A gearmotor bends a prosthetic finger through a 16:1 worm drive; this is its driving member. Heights are from the knuckle's axis, which lies 6.3 mm to the side. The 16-tooth wheel has a pitch diameter of 8.05 mm. The brass case offers a 5.0 mm bore from z = -9.4 to -5.4 and a 2.5 mm bore from 2.6 to 4.0, and assembly is from below.

A 5 x 10 x 4 mm thrust bearing sits under z = -9.4, followed by a 0.2 mm shim. A motor plate with a 4.5 mm seat, 0.9 mm deep, lies at z = -14.45. The motor's 3 mm D-shaft, 2.5 mm across its flat, reaches up to z = -7.1 and may be slightly off centre. A carried bag pushes upward with 408 N, and the grip must hold with the motor off. Grease-packed; 250 a year.

All that lies above the bearing has to enter through the 5.0 mm bore, so the thread is topped at 4.9 mm. A single start with 1.58 mm lead suits the wheel and gives a 6.8° lead angle, low enough to hold with the gearbox's friction behind it.

Journals of 4.97 and 2.47 mm run below and above the thread. An 8 mm collar passes the thrust through the shim to the bearing. Under it a 4.45 mm spigot centres the motor plate.

The socket is 3.1 mm wide, so an off-centre shaft floats. Its mouth is round and only the last 4.3 mm is D-shaped; a pilot hole leads the broach and takes its chips.

The thrust acts 2.28 mm off the axis. On the 2.9 mm core that moment gives at most 408 × 2.28 / 2.39 = 390 MPa, and the direct pull adds 62 MPa. Stainless 420 is turned, hardened and ground on its journals, for strength and for wear on the flanks.

The model, in build123d:

```python
"""Worm."""

import math
from build123d import *

CUT = Mode.SUBTRACT
LEAD_IN = 0.3
MODULE = 0.5
PRESSURE_ANGLE = 20
WORM_D = 4.2
WORM_LEAD = 1.58
WORM_OD, WORM_ROOT = 4.9, WORM_D - 2.5 * MODULE                  # topped, so that it passes its bearings
THREAD_Z = (-2.3, 2.3)
RELIEF_D, RELIEF_Z = 2.9, -4.8
JOURNAL_D, WORM_BORE, JOURNAL_PLAY = 2.5, 5, 0.03                # the journals above and below the thread
COLLAR_D, COLLAR_T = 8, 0.8
SHIM_T = 0.2
SPIGOT_D = 4.45
SPIGOT_L = 0.6
SOCKET_D, SOCKET_FLAT, SOCKET_MOUTH, SOCKET_DEPTH = 3.1, 1.05, 4.1, 8.4     # the uncut D-shaft of an N20 floats in it; the mouth is round
PILOT_D, PILOT_X, PILOT_DEPTH = 2.5, -0.25, 8.8                  # leads the broach and takes its chips
BEARING_W = 4
CASE_TOP = 4
CASE_BOTTOM = -9.4
BEARING_Z = CASE_BOTTOM - BEARING_W
COLLAR_TOP = BEARING_Z - SHIM_T


def rod(d, start, way, length, mode=Mode.ADD, end_d=None):
    """A cylinder, or a cone that ends at end_d, from start along way."""
    plane = Plane(start, z_dir=way)
    add(Solid.make_cylinder(d / 2, length, plane) if end_d is None else Solid.make_cone(d / 2, end_d / 2, length, plane), mode=mode)


def drilled(d, start, way, depth):
    """A blind hole that ends in the drill's point."""
    rod(d, start, way, depth, CUT)
    rod(d, Vector(start) + Vector(way) * depth, way, 0.3 * d, CUT, end_d=0)


def lead_in(d, start, way):
    """The chamfer at the mouth of a bore."""
    rod(d + 2 * LEAD_IN, start, way, LEAD_IN, CUT, end_d=d)


def outline(*corners):
    """A face through corners (u, v) or (u, v, radius)."""
    with BuildSketch() as sketch:
        with BuildLine():
            Polyline(*[c[:2] for c in corners], close=True)
        make_face()
        for c in corners:
            if len(c) == 3:
                fillet(sketch.vertices().sort_by_distance((c[0], c[1], 0))[0], c[2])
    return sketch.face()


def flatted(d, flat, angle=0):
    """A round section with one flat, which faces angle."""
    with BuildSketch() as sketch:
        Circle(d / 2)
        with PolarLocations(flat + d / 2, 1, angle):
            Rectangle(d, d, mode=CUT)
    return sketch.face()


def upward(face, z0, z1, mode=Mode.ADD):
    """Extrudes a plan (x, y) from z0 to z1."""
    extrude(Plane.XY.offset(z0) * face, amount=z1 - z0, dir=(0, 0, 1), mode=mode)


def turned(*corners):
    """Revolves a profile of (diameter, z) about Z."""
    revolve(Plane.XZ * outline(*[(d / 2, z) for d, z in corners]), Axis.Z)


def groove_width(r):
    return WORM_LEAD / 2 + 2 * (r - WORM_D / 2) * math.tan(math.radians(PRESSURE_ANGLE))


THRUST_Z, WORM_END = COLLAR_TOP - COLLAR_T, COLLAR_TOP - COLLAR_T - SPIGOT_L
WORM_PROFILE = [(JOURNAL_D - 0.5, CASE_TOP), (JOURNAL_D - JOURNAL_PLAY, CASE_TOP - 0.25), (JOURNAL_D - JOURNAL_PLAY, THREAD_Z[1]), (JOURNAL_D + 0.7, THREAD_Z[1]),
                (WORM_OD, THREAD_Z[1] - 0.45), (WORM_OD, THREAD_Z[0]), (RELIEF_D, THREAD_Z[0]), (RELIEF_D, RELIEF_Z), (WORM_BORE - 0.6, RELIEF_Z),
                (WORM_BORE - JOURNAL_PLAY, RELIEF_Z - LEAD_IN), (WORM_BORE - JOURNAL_PLAY, COLLAR_TOP), (COLLAR_D, COLLAR_TOP)]
SPIGOT_PROFILE = [(SPIGOT_D - 0.3, WORM_END), (SPIGOT_D, WORM_END + 0.15), (SPIGOT_D, THRUST_Z), (COLLAR_D, THRUST_Z)]

with BuildPart() as worm:
    turned((0, CASE_TOP), *WORM_PROFILE, *SPIGOT_PROFILE[::-1], (0, WORM_END))
    root, top = WORM_ROOT / 2, WORM_OD / 2 + 0.1
    section = outline((root, -groove_width(root) / 2), (top, -groove_width(top) / 2), (top, groove_width(top) / 2), (root, groove_width(root) / 2))
    turn = Solid.sweep(Plane.XZ * section, Wire([Edge.make_helix(WORM_LEAD, WORM_LEAD, WORM_D / 2)]), is_frenet=True)
    for k in range(-2, 3):
        add(Pos(0, 0, (k - 0.5) * WORM_LEAD) * turn, mode=CUT)
    drilled(SOCKET_D, (0, 0, WORM_END), (0, 0, 1), SOCKET_MOUTH)
    lead_in(SOCKET_D, (0, 0, WORM_END), (0, 0, 1))
    drilled(PILOT_D, (PILOT_X, 0, WORM_END), (0, 0, 1), PILOT_DEPTH)
    upward(flatted(SOCKET_D, SOCKET_FLAT), WORM_END, WORM_END + SOCKET_DEPTH, CUT)

result = worm.part
```
